A coil spring inside a surgical light's arm carries the weight of the head. This part passes the spring's force to a clevis. Distances are from the clevis's front face.

- Clevis: M10 thread, 20 mm deep.
- The part slides 34.4 mm through a fixed 12 mm plate with a 12.5 mm hole. At one end of travel the clevis touches the plate; at the other the part itself must stop against the plate's front.
- The spring bears on the plate's front: 24 mm inside, 497 mm long when slack, 407 mm with the clevis on the plate. A liner of 16.2 mm bore lies inside it.
- Beyond the spring come 18 mm of washers and guide (bore 16.4), then an M16 nut 20 mm long, which must start on the slack spring.
- Tension: 4.0 kN from the spring, 6 kN when the arm is forced on its stop.
- It is screwed into the clevis from its front end, the only end in reach.
- Free length: 547 mm.
- 600 a year.

The part is a long tension rod with a stop built in. I turn it from 16 mm bright bar in 42CrMo4 and zinc plate it.

The rear end has a 15 mm M10 stud with an 8 mm relief. That is the weakest section: 6,000 N / 50 mm² = 120 MPa, which is low for this steel. Next comes a 12 mm neck, 46.4 mm long: the plate's 12 mm plus the 34.4 mm of travel. The shoulder where the neck meets the full 16 mm is the stop.

The full diameter guides the liner and spring. With the clevis on the plate, the slack spring ends at 12 + 497 = 509 mm and the nut starts at 527 mm. A rod of 540 mm gives it 13 mm to start on and stays within the free length. In service the nut sits at 437 mm, so the M16 thread runs back 120 mm, to 420 mm. An M8 hole in the front end takes a screw to drive the rod by.

CAD program (OpenSCAD, mm):

```openscad
// Spring rod. From the clevis forward: M10 stud, neck, the length that guides the spring,
// enough M16 to let the spring right down, and an M8 hole to drive it by.

$fn = 96;

LIFT_DOWN = 35;
LIFT_UP = 35;
CRANK_R = 30;
LOAD_L = 130;
CLEVIS_L = 40;
ROD_Z = -3.5;
ROD_D = 16;
ROD_JOURNAL = 12;
ROD_STUD = 15;
ROD_L = 540;
SEAT_T = 12;
PITCH = [[3, 0.5], [4, 0.7], [5, 0.8], [6, 1], [8, 1.25], [10, 1.5], [12, 1.75], [16, 2]];
eps = 0.01;

// How far along the arm the load link holds the clevis pin.
function slider_x(lift) =
    let (up = CRANK_R * cos(lift), ahead = CRANK_R * sin(lift))
    ahead + sqrt(pow(LOAD_L, 2) - pow(up - ROD_Z, 2));

SEAT_X = slider_x(LIFT_UP) + CLEVIS_L;  // the clevis meets the seat at the highest position
ROD_NECK = SEAT_X + SEAT_T - slider_x(-LIFT_DOWN) - CLEVIS_L;  // the rod's shoulder meets it at the lowest

// A blind thread, drilled three pitches deeper. It goes down from z = 0.
module tapped(d, depth) {
    pitch = lookup(d, PITCH);
    drilled = depth + 3 * pitch;
    translate([0, 0, -depth])
        cylinder(d = d, h = depth + eps);
    translate([0, 0, -drilled])
        cylinder(d = d - pitch, h = drilled + eps);
}

module rod() {
    r = ROD_JOURNAL / 2;
    rotate_extrude()
        polygon([
            [0, -ROD_STUD], [4, -ROD_STUD], [5, 1 - ROD_STUD], [5, -3], [4, -3], [4, 0],
            [r, 0], [r, ROD_NECK], [ROD_D / 2, ROD_NECK],
            [ROD_D / 2, ROD_L - 1.5], [ROD_D / 2 - 1.5, ROD_L], [0, ROD_L]
        ]);
}

difference() {
    rod();
    translate([0, 0, ROD_L])
        tapped(8, 12);
}
```
